A laboratory machine's cabinet stands on a welded frame of 40 mm square steel tube, and in each lower corner one piece must carry a swivel castor and a levelling foot. Take the inner corner of the two tubes as datum. The castor's axis lies 33.5 mm from the long tube's face and 20 mm from the short one's; the foot's lies 33.5 and 142 mm from them. Both have M12 stems with nuts 18 mm across flats, and they may change places. The castor's race, 36 mm across, bears on the piece from below. Either may carry 1.2 kN, and the castor's wheel trails 22 mm behind its stem. Left and right corners should share one piece; 1,200 are needed a year.

The piece has to bring 1.2 kN from a bolt into two tubes. I cut it from 8 mm S235 plate by laser and weld it along both tube faces, 172 mm on the long tube and 103.5 mm on the short one. The long tube's seam runs above and below the plate, the short one's only above, because the castor's race comes within 20 − 18 = 2 mm of that tube.

With the castor trailing away from the long tube the lever is 33.5 + 22 = 55.5 mm. If a 60 mm strip takes it all, the stress is 1,200·55.5/(60·8²/6) = 104 MPa, under half of the steel's 235 MPa yield.

Both holes are 13 mm, so castor and foot can swap. The outer edge slopes in from the castor toward the foot. A flat plate without countersinks can be turned over, so one shape serves left and right corners.

The part in FreeCAD (millimetres):

```python
"""Corner plate. Its origin is the middle of the castor's hole, on one face; the tubes' inner corner lies at x = -33.5, y = 20."""

import FreeCAD as App
import Part
from FreeCAD import Vector


HALF = 822
TUBE = 40
STEEL = 1.5
CAB_REAR = STEEL
CASTOR_X = [75, 705.5]
CASTOR_Y = 762
FOOT_Y = 640
CORNER_PLATE = 8


def outline(points, thickness):
    """A polygon; a third number rounds that corner."""
    corners = [Vector(p[0], p[1], 0) for p in points]
    solid = Part.Face(Part.makePolygon(corners + corners[:1])).extrude(Vector(0, 0, thickness))
    for p in points:
        if len(p) > 2:
            middle = Vector(p[0], p[1], thickness / 2)
            solid = solid.makeFillet(p[2], [e for e in solid.Edges if e.CenterOfMass.distanceToPoint(middle) < 0.001])
    return solid


def holes(d, points, depth):
    return [Part.makeCylinder(d / 2, depth, p) for p in points]


reach, edge = CASTOR_X[0] - CAB_REAR - TUBE, HALF - TUBE - CASTOR_Y
plate = outline([(-reach, edge), (-reach, FOOT_Y - CASTOR_Y - 30), (25, FOOT_Y - CASTOR_Y - 30, 10), (70, -20, 10), (70, edge)], CORNER_PLATE)
plate = plate.cut(holes(13, [Vector(0, y, 0) for y in (0, FOOT_Y - CASTOR_Y)], CORNER_PLATE))

result = plate
Part.show(result)
```
